- One soft disc that shuts either of two facing seats, and so sends water to a spout or a shower.
- Datum: the wide end of the shower seat. Its 118° cone narrows from 16 to 10.3 mm.
- The spout seat faces it 8 mm away: a 90° cone, 15.6 mm across at its mouth and 13.4 mm at its root.
- The disc rides on a 6 mm stem, clamped in a 4.9 mm gap between a 9 mm washer and a 12 mm head. At rest the head's face is 3.8 mm from the datum, on the spout side.
- Stroke: 5 mm, in a 16 mm bore that it must never rub. The play in the stem's guides lets the disc sit up to 0.2 mm off the bore's axis.
- A spring shuts the shower seat with 4.4 N; water up to 10 bar shuts the other.
- Drinking water at up to 65 °C.
- Needed: 4,000 a year.

Only 4.4 N closes the shower seat, so the disc should touch it on a narrow line. That face has a 1.8 mm bevel, and the rounded edge where the bevel begins, about 11 mm across, meets the 118° cone. On the other face the rounded outer edge meets the spout seat. The 11 mm edge has a 0.8 mm radius, the outer edge 0.4 mm.

EPDM stands hot water. Moulding gives both edges in one shot, with the parting kept clear of them.

The disc is 5.5 mm thick for a 4.9 mm gap. The squeeze of 0.6 mm grips it, so the flow can't wash it off the stem, but it also makes it bulge. That is why it is moulded only 14.6 mm across. I estimate 15 mm when clamped and up to 15.45 mm when hot and at the top of its tolerance. That leaves 0.275 mm a side in the 16 mm bore. The disc can sit 0.2 mm off the axis, so at worst it clears the bore by 0.075 mm. That margin is still thin and should be tested. A disc moulded 15 mm across would reach 15.85 mm, with only 0.075 mm a side before it sits off the axis at all, and could rub.

The outer edge has the smaller radius so that, as moulded, it overlaps the spout seat by 0.07 mm at the end of the stroke. With 0.8 mm it would end 0.17 mm short, and only the bulge would close that gap.

CAD program (OpenSCAD, mm):

```openscad
/*
Valve disc.

The origin is the centre of the bevelled face, which looks to the shower seat; Z points to the spout seat.
The other face, at z = 5.5, lies against the head, 3.8 mm from the brief's datum at rest.
*/

$fn = 96;

DISC_D = 14.6; // clamped and hot, it bulges and still clears its bore
DISC_T = 5.5;
DISC_BEVEL = 1.8;
DISC_R = 0.8;
OUTER_R = 0.4; // small enough for the edge to reach the spout seat
STEM_D = 6;

function arc(centre, r, from, to) =
    let (steps = ceil($fn * abs(to - from) / 360))
    [for (i = [0 : steps])
        let (a = from + (to - from) * i / steps)
        centre + r * [cos(a), sin(a)]];

module disc() {
    bevel_x = DISC_D / 2 - DISC_BEVEL;

    rotate_extrude()
        polygon(concat(
            [[STEM_D / 2, 0]],
            // the sealing band for the shower seat
            arc([bevel_x - DISC_R * tan(22.5), DISC_R], DISC_R, -90, -45),
            [[DISC_D / 2, DISC_BEVEL]],
            // the sealing band for the spout seat
            arc([DISC_D / 2 - OUTER_R, DISC_T - OUTER_R], OUTER_R, 0, 90),
            [[STEM_D / 2, DISC_T]]
        ));
}

disc();
```
